This is the housing that frames a toy robot's lit eye and holds the lens from the front. The eye must look 12° outward although its socket points straight ahead.

Datum: socket axis, on the housing's rear plane; x away from the nose, z forward, in mm.
- Socket: round, 44.7 diameter at z = 0 and 44.3 at z = 18. The other eye's is its mirror image.
- Lens: its axis leans 12° toward +x and crosses the socket's axis at z = 18. Along that axis, the 34.2 diameter body passes forward. A flange 39.8 across and 1.2 thick has its front 1.8 behind the crossing point.
- A reflector pushes the flange forward. It fits inside the housing and has 1.6 thick lugs behind z = 0.
- A post of the head's back ends at z = -1.75, 0.15 behind the reflector, at x = 12.8, y = 0.
- Two screw bosses of the face end at z = 1.6, at x = -18.2, y = ±19. Screws, 2.3 diameter, come from behind.

Quantity: 200,000 a year, for two eyes per robot. Drop height 900.

Slanting only the front of a straight tube gives the outward look while the socket stays simple to mould. The tube is 44.25 mm across at the back, tapers by 0.6° and keeps about 0.2 mm to the socket all round. Its wall is about 1.6 mm.

The front is cut at 12°. A lip leaves a 34.4 mm opening, so the lens's body passes with 0.1 mm all round and its 39.8 mm flange stops behind it. The reflector then traps the lens from the rear, and no glue is needed.

Two lugs, 1.6 mm thick, fill the space between the rear plane and the face's bosses. The reflector's lugs lie on them, so one pair of screws clamps the whole stack on the nose side. A push on the outer side passes through lens and reflector to the post behind them, after 0.15 mm of play. The lugs lie evenly above and below the x axis. Turned by half a turn, the same part fits the other eye, which saves a second mould. Material is ABS.

The model, in CadQuery:

```python
"""Eye bezel."""

import math
import cadquery as cq

THIN = 1.5
CLEAR_D = 2.6
SEAT = 1.6
EYE_DEPTH = 18
EYE_YAW = 12
BEZEL_R = 22
LENS_R = 17.2
LENS_SEAT = -1.8
EYE_LUGS = [(-18.2, -19), (-18.2, 19)]


def tan(angle):
    return math.tan(math.radians(angle))


def polar(radius, angle, centre=(0, 0)):
    angle = math.radians(angle)
    return centre[0] + radius * math.cos(angle), centre[1] + radius * math.sin(angle)


def rod(d, z, length, draft):
    """A round upright bar of diameter d at its start, which widens along its way by the draft."""
    return cq.Workplane(obj=cq.Solid.makeCone(d / 2, d / 2 + length * tan(draft), length, cq.Vector(0, 0, z)))


def eye_front(body):
    """The eye looks outward from its straight socket."""
    return body.rotate((0, 0, 0), (0, 1, 0), EYE_YAW).translate((0, 0, EYE_DEPTH))


def eye_lug(x, y):
    """A lug that narrows from the bezel to its screw hole."""
    root = (BEZEL_R - 3.2) / math.hypot(x, y)
    tip, base = (x, y), (x * root, y * root)
    way = math.degrees(math.atan2(y, x))
    side = math.degrees(math.acos((4 - 3) / math.dist(tip, base)))
    return (
        cq.Workplane("XY")
        .moveTo(*polar(3, way - side, tip))
        .threePointArc(polar(3, way, tip), polar(3, way + side, tip))
        .lineTo(*polar(4, way + side, base))
        .threePointArc(polar(4, way + 180, base), polar(4, way - side, base))
        .close()
        .moveTo(x, y)
        .circle(CLEAR_D / 2)
        .extrude(SEAT)
    )


front = eye_front(
    cq.Workplane("XZ")
    .polyline([
        (0, -30),
        (30, -30),
        (30, -8),
        (BEZEL_R - 0.9, 0),
        (LENS_R + 1.6, 0.5),
        (LENS_R + 1, -0.3),
        (LENS_R + 0.4, -0.5),
        (LENS_R, LENS_SEAT),
        (0, LENS_SEAT),
    ])
    .close()
    .revolve(360, (0, 0), (0, 1))
)
behind_eye = eye_front(cq.Workplane("XY", origin=(0, 0, LENS_SEAT)).circle(70 / 2).extrude(-40))
socket = rod(2 * (BEZEL_R - THIN), -1, 25, -0.6).intersect(behind_eye)

bezel = rod(2 * BEZEL_R + 0.25, 0, 24, -0.6).intersect(front)
for x, y in EYE_LUGS:
    bezel = bezel.union(eye_lug(x, y))
bezel = bezel.cut(socket)

result = bezel
```
